The task is a compound gear that turns above a servo's motor. All heights are from its underside.
- It runs on a fixed 1.5 mm steel pin. The pin stands in a post 4.4 across, whose top at 2.8 carries the gear; below 1.5 the post widens to a bridge 7 across.
- Input: 10-tooth PA6 pinion, module 0.3, shift +0.3, 9.0 mm away, from -0.3 to 2.3; ratio 5.
- Output: 28-tooth wheel in PA6-GF30, module 0.5, shift -0.4, 9.0 mm away, from 6.35 to 9.05; ratio 3.5.
- Between 2.3 and 6.35 that wheel's lower teeth come to 5.28 mm from this axis.
- A fixed boss above ends at 9.25.
- Below, the input pinion's own 51-tooth wheel and the heads of two motor screws reach up to -0.3.
- 0.045 N m at stall, both ways; 610 rpm.
- It must not tilt on its pin.
- Grease, -15 to 70 °C, humid air.
- A year's need is 200,000.

A bridge stands where the middle of the wheel should be, so the gear becomes a top hat. The brim is the 50-tooth wheel, 2 mm thick. The crown is hollow, 7.5 mm wide and 2.8 deep, and covers the bridge with about 0.25 mm of room. Its wall is 1.1 mm, which keeps it 0.4 mm clear of the neighbouring teeth.

Above the crown a 5.6 mm hub leads up to the 8-tooth pinion. It backs those teeth and lengthens the bore to about 6 mm, four times the pin's diameter, against tilting.

The small teeth carry 0.045 / 0.002 = 23 N. Eight teeth would be undercut, so they have a profile shift of +0.4. Acetal slides well on steel and greased nylon, takes up little water, and differs from both mating gears.

It is injection moulded, with teeth and bore in one half of the mould and the hollow in the other. Three gates sit in dimples under the wheel, so their stubs touch nothing.

The part in CadQuery (millimetres):

```python
"""Second gear."""

import math
import cadquery as cq

DRAFT = 0.5
RUN_PLAY = 0.03
STAGES = [(0.3, 9, 51, 0.4), (0.3, 10, 50, 0.3), (0.5, 8, 28, 0.4), (0.6, 10, 28, 0.3)]
PRESSURE_ANGLE, ROOT_ROUND = 20, 0.45  # the height of the round root is in modules
STUB = (0, 0.1, 0.1, 0.1)  # moulded teeth are so many modules shorter at tip and root
BALANCE = (0, 0.05, 0, 0.1)  # modules of thickness that the pinion's teeth give to the wheel's, for equal strength
BACKLASH = 0.05  # off the wheels; with the fits it leaves the horn 1.2 degrees of play
FACES = (1, 2, 2.7, 4)  # face widths of the four wheels
GEAR2_Z = 24.6
WHEEL3_Z = 30.95
GEAR2_TOP = 33.7
PIN_D = 1.5
PIN_LEAD_IN = 0.2
GEAR_BORE = PIN_D + RUN_PLAY
POST_TOP = 27.4
HAT_BORE, HAT_WALL, HAT_HUB_D = 7.5, 1.1, 5.6
GATES = 3
GATE_RADII = (3.2, 4.9, 3.6)
DIMPLE_D = 1.6
DIMPLE_DEPTH = 0.3


def level(z):
    return cq.Workplane("XY", origin=(0, 0, z))


def polar(radius, degrees):
    return (radius * math.cos(math.radians(degrees)), radius * math.sin(math.radians(degrees)))


def gear_outline(module, teeth, shift, tooth_at, stub, thinning):
    """Involute teeth with round roots, one of them pointing at tooth_at degrees."""
    alpha, pitch = math.radians(PRESSURE_ANGLE), module * teeth / 2
    base, tip, root = pitch * math.cos(alpha), pitch + module * (1 + shift - stub), pitch - module * (1.25 - shift - stub)
    thickness = module * (math.pi / 2 + 2 * shift * math.tan(alpha)) - thinning

    def half(radius):
        roll = math.acos(min(base / radius, 1))
        return math.degrees(thickness / 2 / pitch + math.tan(alpha) - alpha - math.tan(roll) + roll)

    start, step = max(base, root + ROOT_ROUND * module), 360 / teeth
    middle = 0.6 * start + 0.4 * tip
    outline = cq.Workplane("XY").moveTo(*polar(start, tooth_at - half(start)))
    for k in range(teeth):
        at = tooth_at + k * step
        outline = (
            outline.threePointArc(polar(middle, at - half(middle)), polar(tip, at - half(tip)))
            .lineTo(*polar(tip, at + half(tip)))
            .threePointArc(polar(middle, at + half(middle)), polar(start, at + half(start)))
            .threePointArc(polar(root, at + step / 2), polar(start, at + step - half(start)))
        )
    return outline.close()


def pinion_outline(stage, toward):
    """That stage's pinion, with a tooth toward its wheel."""
    module, teeth, _, shift = STAGES[stage]
    return gear_outline(module, teeth, shift, toward, STUB[stage], module * BALANCE[stage])


def wheel_outline(stage, toward):
    """That stage's wheel, with a gap toward its pinion."""
    module, _, teeth, shift = STAGES[stage]
    return gear_outline(module, teeth, -shift, toward + 180 / teeth, STUB[stage], BACKLASH - module * BALANCE[stage])


def gate_dimples(radius):
    dimple = cq.Solid.makeCone(DIMPLE_D / 2, DIMPLE_D / 2 - 0.15, DIMPLE_DEPTH)
    return cq.Workplane("XY").polarArray(radius, 0, 360, GATES).eachpoint(lambda loc: dimple.moved(loc))


hollow, pinion, height = (z - GEAR2_Z for z in (POST_TOP, WHEEL3_Z - 0.25, GEAR2_TOP))

# The hat covers the fixed bridge under the post; a hub on it lengthens the bore and backs the pinion's teeth.
hat = (
    level(FACES[1])
    .circle(HAT_BORE / 2 + HAT_WALL)
    .extrude(hollow + HAT_WALL - FACES[1], taper=1)
    .faces(">Z")
    .edges()
    .fillet(0.4)
)
hub = level(hollow + HAT_WALL).circle(HAT_HUB_D / 2).extrude(pinion - hollow - HAT_WALL, taper=DRAFT)
teeth = pinion_outline(2, 90).extrude(height - pinion).translate((0, 0, pinion))
lead_in = cq.Solid.makeCone(GEAR_BORE / 2 + PIN_LEAD_IN, GEAR_BORE / 2, PIN_LEAD_IN, pnt=cq.Vector(0, 0, hollow))

result = (
    wheel_outline(1, 90)
    .extrude(FACES[1])
    .union(hat)
    .union(hub)
    .union(teeth)
    .cut(level(0).circle(HAT_BORE / 2).extrude(hollow, taper=1))
    .cut(level(0).circle(GEAR_BORE / 2).extrude(height))
    .cut(cq.Workplane(obj=lead_in))
    .cut(gate_dimples(GATE_RADII[1]))
)
```
